As a tow tractor backs up to a trolley, a drawbar eye that hangs too low must be led up into the coupling. Eyes arrive with their undersides as low as 165 mm above the floor; the coupling's own lifting plate takes over 193.5 mm behind the tractor's rear face, at 208 mm up. Upright guide cheeks stand on both sides. Their inner faces open at 45°, from 91 mm off centre at 195 mm back to 127 mm at 231 mm back. A bracket below has an upright rear face 244 mm back, with M6 threads 85 mm either side of centre and 128 mm up. Nothing may reach further back than 260 mm. The tractor pushes with up to 400 N, and steel eyes scrape over the surface. 60 are made a year.

The rise has to fit into little length, so the slope is steep: from 143 mm up at the lip to 208 mm over 52 mm, about 51°. The lip lies 22 mm below the lowest eye.

I fold it from 3 mm S235. The upright lip screws to the bracket through two 6.6 mm holes, and the slope stands up from it as a cantilever 83 mm long. Without friction a 400 N push presses on the slope with 400 / sin 51.3° = 512 N. At the top edge that gives 512 × 83 / 348 = 122 MPa in the 232 mm wide bend, about half the yield strength.

The sides of the slope follow the cheeks at a gap of 3 mm at the upper face and 1.3 mm at the underside, as the cut edges are square to the sheet. So it narrows towards the coupling and needs no weld to them. Two small wings bend forward from the lip and close the corners towards the cheeks. Powder coat protects it, but eyes will scrape the slope bare; two screws make it replaceable.

The model, in build123d:

```python
"""Ramp."""

from math import atan2, cos, degrees, radians, sin, tan
from build123d import *

RIGHT, LEFT = -1, 1
SIDES = (RIGHT, LEFT)
AHEAD = (1, 0, 0)
BACK = (-1, 0, 0)
CLEAR = {3: 3.4, 4: 4.5, 5: 5.5, 6: 6.6, 8: 9, 10: 11, 12: 13.5}  # ISO 273 medium
BEND_RADIUS = {2: 2, 3: 3, 4: 4, 5: 5, 6: 8}
SKIN = 3
HITCH_HALF = 85
CHEEK_T = 4
HITCH_KNEE = -183
LOWER_JAW_Z = 208
HITCH_FLOOR_Z, FLARE_OUT, RAMP_END, RAMP_LIP_Z, RAMP_TOP_X = 113, 48, -247, 143, -195


def sind(a):
    return sin(radians(a))


def cosd(a):
    return cos(radians(a))


def tand(a):
    return tan(radians(a))


def spot(at, out, x_dir=None):
    """A place whose Z points out of the face: where a screw's head or a fitting bears."""
    return Plane(origin=at, x_dir=x_dir, z_dir=out).location


def halves(corners):
    """The corners of the left half, then their mirror images."""
    return [*corners, *[(c[0], -c[1], *c[2:]) for c in reversed(corners)]]


RAMP_SCREWS = [spot((RAMP_END, s * 85, 128), BACK) for s in SIDES]


def contour(corners):
    """A flat face through corners (x, y, z) or (x, y, z, radius)."""
    points, ends = [Vector(*c[:3]) for c in corners], []
    for k, (corner, point) in enumerate(zip(corners, points)):
        back, on_to = (points[k - 1] - point).normalized(), (points[(k + 1) % len(points)] - point).normalized()
        radius, half = corner[3] if len(corner) > 3 else 0, back.get_angle(on_to) / 2
        middle = point + (back + on_to).normalized() * (radius / sind(half) - radius) if radius else point
        ends.append((point + back * (radius / tand(half)), middle, point + on_to * (radius / tand(half))))
    edges = []
    for k, (start, middle, end) in enumerate(ends):
        if (start - ends[k - 1][2]).length > 1e-6:
            edges.append(Edge.make_line(ends[k - 1][2], start))
        if (end - start).length > 1e-6:
            edges.append(Edge.make_three_point_arc(start, middle, end))
    return Face(Wire(edges))


def facing(points):
    return sum((a.cross(b) for a, b in zip(points, points[1:] + points[:1])), Vector()).normalized()


def fold(t, inward, *panels):
    """Sheet metal: a base panel and its flanges, each given by the sharp corners of its outer face.
    A flange's first two corners lie on its bend line. The metal is on the inward side of the base."""
    radius = BEND_RADIUS[t]
    sharp = [[Vector(*c[:3]) for c in panel] for panel in panels]
    turning = [facing(points) for points in sharp]
    normals = [turning[0] if turning[0].dot(Vector(inward)) > 0 else -turning[0]]
    trimmed, bends = [list(points) for points in sharp], []

    def set_back(panel, edge, into, by):
        points, count = trimmed[panel], len(trimmed[panel])
        for end, neighbour in ((edge, edge - 1), ((edge + 1) % count, (edge + 2) % count)):
            way = points[neighbour] - points[end]
            points[end] += way * ((by - (points[end] - sharp[panel][edge]).dot(into)) / way.dot(into))

    for child, (a, b, *rest) in enumerate(sharp[1:], 1):
        along = (b - a).normalized()
        parent, edge, p, q = next((j, i, p, q) for j in range(child) for i, (p, q) in enumerate(zip(sharp[j], sharp[j][1:] + sharp[j][:1]))
                                  if max((v - a).cross(along).length for v in (p, q)) < 1e-4 and (p - (a + b) / 2).dot(q - (a + b) / 2) < 0)
        into_parent, into_child = turning[parent].cross((q - p).normalized()), turning[child].cross(along)
        angle = atan2(into_child.dot(normals[parent]), -into_child.dot(into_parent))
        normals.append(normals[parent] * cos(angle) + into_parent * sin(angle))
        face_radius = radius + t if angle > 0 else -radius
        by = face_radius * tan(angle / 2)
        set_back(parent, edge, into_parent, by)
        set_back(child, 0, into_child, by)
        bends.append((parent, edge, child, a + into_parent * by, along, normals[parent], into_parent, face_radius, angle))
    solids = [Solid.extrude(contour([(*p, *c[3:]) for p, c in zip(points, panel)]), normal * t) for points, panel, normal in zip(trimmed, panels, normals)]
    for parent, edge, child, start, along, normal, into, face_radius, angle in bends:
        spans = [sorted((v - start).dot(along) for v in (trimmed[k][i], trimmed[k][(i + 1) % len(trimmed[k])])) for k, i in ((parent, edge), (child, 0))]
        a, b = start + along * max(spans[0][0], spans[1][0]), start + along * min(spans[0][1], spans[1][1])
        axis = Axis(start + normal * face_radius, normal.cross(into) * (1 if angle > 0 else -1))
        solids.append(Solid.revolve(Face(Wire.make_polygon([a, b, b + normal * t, a + normal * t])), abs(degrees(angle)), axis))
    add(solids[0].fuse(*solids[1:], tol=1e-5).clean())


def holes(places, d, depth=20):
    with Locations(*places):
        Hole(d / 2, depth)


def in_flare(x, gap=0):
    """Y of a flared cheek's inner face."""
    return HITCH_HALF + HITCH_KNEE - x - (CHEEK_T + gap) / cosd(45)


top_x, wide_x, half = RAMP_TOP_X, HITCH_KNEE - FLARE_OUT - 3, 116
at = lambda x, y: (x, y, RAMP_LIP_Z + (LOWER_JAW_Z - RAMP_LIP_Z) * (x - RAMP_END) / (top_x - RAMP_END))
lip = halves([(RAMP_END, half, HITCH_FLOOR_Z), (RAMP_END, half, RAMP_LIP_Z)])
with BuildPart() as part:
    fold(SKIN, AHEAD, lip, [*lip[1:3], *halves([at(wide_x, in_flare(wide_x, 3)), at(top_x, in_flare(top_x, 3))])[::-1]],
         *[[(x, s * y, z) for x, y, z in ((RAMP_END, half, HITCH_FLOOR_Z), (RAMP_END, half, RAMP_LIP_Z - 4), (RAMP_END + 11, half + 13, RAMP_LIP_Z + 2), (RAMP_END + 11, half + 13, HITCH_FLOOR_Z))] for s in SIDES])
    holes(RAMP_SCREWS, CLEAR[6])

result = part.part
```
